Each side of a timber magazine has two upright posts, and this part ties their tops together.

- The posts' outer faces are 1,642.8 mm apart. Each post is a steel tube, 69.85 mm along the side and 41.275 mm across it.
- Their tops are cut at 45°, rising outward to 1,440 mm above the floor, which is also the height limit.
- Timbers pass close by on the inner side, so nothing may stand proud of the posts there.
- Men lean on it while loading: 1 kN at mid-length, in any direction.
- Damp hall with cement dust, which must not collect inside.
- Two in each magazine, 400 a year.

I use the same rectangular tube as the posts, 69.85 x 41.275 mm with a 4 mm wall, in S235. It is sawn to 1,642.8 mm over its long side, with a 45° mitre at each end. The mitres match the posts, so the corner is flush on all faces, and the weld closes the corner against damp and dust. Its bead is ground flush on the inner side, where the timbers pass, and at the top, which lies at the height limit. A square-cut joint would leave an open tube end to cap.

The weak direction is sideways. Over the 1,503 mm between the posts, 1 kN at the middle makes 376 N m. With a section modulus of 10,200 mm³ that is 37 MPa, and the rail bows by about 1.6 mm even if its ends are taken as hinged. It needs no holes, and is painted with the frame after welding.

The part in OpenSCAD (millimetres):

```openscad
// Rack rail, along y with the origin at its middle; +x, its long side, is the top in the magazine.

$fn = 96;

TUBE_WALL = 4;
RACK_LONG = 1642.8;
RACK_TUBE = [69.85, 41.275];
mitre = RACK_TUBE[0];
eps = 0.01;

module rounded_rectangle(wide, high, r) {
    offset(r = r)
        square([wide - 2 * r, high - 2 * r], center = true);
}

module tube(wide, high, long) {
    rotate([90, 0, 0])
        linear_extrude(height = long, center = true)
            difference() {
                rounded_rectangle(wide, high, TUBE_WALL + 1);
                rounded_rectangle(wide - 2 * TUBE_WALL, high - 2 * TUBE_WALL, 1);
            }
}

// The rail's side view, with both ends mitred towards -x.
module mitred(wide, high, long, mitre) {
    x = wide / 2 + eps;
    over = eps * mitre / wide;
    top = long / 2 + over;
    bottom = long / 2 - mitre - over;
    linear_extrude(height = high + 2 * eps, center = true)
        polygon([[x, -top], [x, top], [-x, bottom], [-x, -bottom]]);
}

intersection() {
    tube(RACK_TUBE[0], RACK_TUBE[1], RACK_LONG + 2);
    mitred(RACK_TUBE[0], RACK_TUBE[1], RACK_LONG, mitre);
}
```
